Design the closure for the plain end of a rack power strip's housing. It keeps fingers out and ties the two halves of the case together.

Datum: middle of the end; x across, y toward the face, z inward.

- The front half has its inner face at y = 24.7 and inner sides at x = ±24.2. Its lips fill |x| = 21.05 to 24.05 from y = 0.5 to 15.5 and run right to the end.
- The rear half has inner sides at x = ±24.2 and its back at y = -24.7.
- Flush M3 screws come from outside at z = 8: through the face at x = 0, and through each side at y = -11.5.
- The first outlet module begins 32 mm inward.
- No opening may pass a 12 mm finger. The cap must conduct to both halves through its screws.
- 20,000 a year, indoor air.

Three screws from three directions call for three flanges, so the cap is one folded blank: galvanised steel DX51D, 1.8 mm, from a progressive die, then powder coated with its three threads plugged. They must stay bare, since the cap conducts to both halves through its screws.

The plate is notched round the two lips, 0.3 mm clear of their ends and 1 mm clear of their inner faces. That gap is far too small for a finger. The top flange is 47.8 wide and lies under the face. The side flanges are 23.4 wide and 48.1 over their outsides, so the rear half slides over them with 0.15 play each side.

All flanges are 14 deep, with the thread 8 from the end. A collar drawn inward makes 3.1 mm of M3 thread, about six turns, so no loose nut has to be held in a closed housing. The bends are R1.5 inside, and the flanges' free corners are R2.

The part in CadQuery (millimetres):

```python
"""End cap."""

import math

import cadquery as cq

WIDTH = 52
DEPTH = 53
WALL = 1.8
LIP_T = 3
LIP_FROM = 11
PLAY = 0.15
INSIDE = WIDTH / 2 - WALL
LIP_OUT = INSIDE - PLAY
LIP_IN = LIP_OUT - LIP_T
CAP_SCREW_IN, CAP_SCREW_Z = 8, -38
M3 = 3
CAP_T, CAP_R, CAP_FLANGE, COLLAR_H = 1.8, 1.5, 14, 1.3  # thickness, flanges and collars
CAP_TOP, CAP_SIDE = DEPTH / 2 - WALL, LIP_OUT
CAP_GAP = 0.3
CAP_TAB_Y, CAP_TAB_W = DEPTH / 2 + CAP_SCREW_Z, 23.4


def mirrored(half):
    return half + [(-y, z, r) for y, z, r in reversed(half)]


def rounded(corners, thickness):
    """A plate through (x, y, radius) corners."""
    plate = cq.Workplane("XY").polyline([c[:2] for c in corners]).close().extrude(thickness)
    for x, y, r in corners:
        if r:
            corner = cq.selectors.NearestToPointSelector((x, y, thickness / 2))
            plate = plate.edges("|Z").edges(corner).fillet(r)
    return plate


def cap_outline(top, side):
    """The cap's plate, notched round the cover's lips, out to y = top and x = side at its flanges."""
    ear, waist, lip = INSIDE - CAP_GAP, LIP_IN - 1, DEPTH / 2 - LIP_FROM + CAP_GAP
    tab_from, tab_to, foot = CAP_TAB_Y + CAP_TAB_W / 2, CAP_TAB_Y - CAP_TAB_W / 2, CAP_GAP - CAP_TOP
    return mirrored([(ear, top, 0), (ear, lip, 0.6), (waist, lip, 0.6), (waist, tab_from, 0.6),
                     (side, tab_from, 0), (side, tab_to, 0), (waist, tab_to, 0.6), (waist, foot, 0.5)])


def cap_flange(width):
    """A flange with its outside on y = 0 and a collar tapped M3."""
    bend = CAP_R + CAP_T
    s = math.sqrt(0.5)
    flange = (
        cq.Workplane("YZ")
        .moveTo(-bend, 0)
        .threePointArc((-bend + bend * s, bend - bend * s), (0, bend))
        .lineTo(0, CAP_FLANGE)
        .lineTo(-CAP_T, CAP_FLANGE)
        .lineTo(-CAP_T, bend)
        .threePointArc((-bend + CAP_R * s, bend - CAP_R * s), (-bend, CAP_T))
        .close()
        .extrude(width / 2, both=True)
        .edges("|Y and >Z")
        .fillet(2)
    )
    screw = cq.Workplane("XZ", origin=(0, 0, CAP_SCREW_IN))
    collar = screw.circle((M3 + CAP_T) / 2).extrude(CAP_T + COLLAR_H)
    hole = screw.circle(M3 / 2).extrude(CAP_T + COLLAR_H)
    return flange.union(collar).cut(hole)


cap = rounded(cap_outline(CAP_TOP - CAP_R - CAP_T, CAP_SIDE - CAP_R - CAP_T), CAP_T)
cap = cap.union(cap_flange(2 * (INSIDE - CAP_GAP)).translate((0, CAP_TOP, 0)))
for side in (1, -1):
    tab = cap_flange(CAP_TAB_W).rotate((0, 0, 0), (0, 0, 1), -90 * side)
    cap = cap.union(tab.translate((side * CAP_SIDE, CAP_TAB_Y, 0)))

result = cap
```
